The last reducer of a robot drives its tool flange through a thin steel cup. Six M4 screws on a 17 mm circle pass through the cup's floor from inside and pull it against the flange. Friction in this joint must carry 30 N m. We need a part under the screw heads so that they do not mark or crack the floor.

From the floor inward: the cup is 34.2 mm across inside. Its floor is 0.7 mm thick, and 2.4 mm at a boss 23 mm across with an 11 mm hole. The screw heads are 7 mm wide and 4 mm high. The reducer's rotating hub ends 11 mm away. A screw on its axis, 5.5 mm across, comes within 7 mm of the floor. The cup flexes as it runs, so any sharp edge against it would start a crack. 1,000 a year.

Six screws at about 6.7 kN each give 6 × 6.7 × 0.15 × 8.5 = 51 N m of friction, more than the 30 N m needed. But that is 40 kN on the thin floor. Under bare heads it would press with about 300 MPa. One common washer spreads it over the boss and brings that to about 200 MPa.

The washer is a steel C45 disc, 24.5 mm across. The heads reach out to 24 mm, so each is fully supported, and the cup's wall stays nearly 5 mm away. It is 3 mm thick. With the heads it rises 7 mm, which leaves about 4 mm to the rotating hub.

Its cup side is turned down to 23 mm across, 0.5 mm deep; the side under the heads stays 24.5 mm. Without this step its flat face would be 24.1 mm across and press 0.55 mm past the boss all round, on the 0.7 mm floor that flexes, and could crack it there. With the step and its broken edge the face is 22.6 mm across, and ends 0.2 mm inside the boss's rim.

The hole in the middle is 9 mm, and the six screw holes are 4.5 mm.

It is turned from bar, and the holes are drilled in a jig. Then it is tumbled, so that the edges lying against the cup are round.

The part in CadQuery (millimetres):

```python
"""Cup washer. The inner face of the cup's floor lies at z = 62.1, and inward is toward -z."""

import cadquery as cq

CLEAR = {3: 3.4, 4: 4.5, 5: 5.5, 6: 6.6, 8: 9, 10: 11}

CUP_BOSS = 23  # where the cup's floor is thick
CUP_FLOOR = 62.1
CUP_CIRCLE = 17
EDGE = 0.2

# stepped on the cup side, so that it presses on the boss alone
washer = (
    cq.Workplane("XY", origin=(0, 0, CUP_FLOOR - 3))
    .circle(24.5 / 2)
    .extrude(2.5)
    .faces(">Z")
    .edges()
    .chamfer(EDGE)
    .faces(">Z")
    .workplane()
    .circle(CUP_BOSS / 2)
    .extrude(0.5)
    .faces(">Z")
    .workplane()
    .hole(9)
    .faces("<Z or >Z")
    .edges()
    .chamfer(EDGE)
)

# The dowel ends inside the cup's floor, so the washer takes only the screw holes.
result = (
    washer.faces(">Z")
    .workplane()
    .polarArray(CUP_CIRCLE / 2, 0, 360, 6)
    .hole(CLEAR[4])
)
```
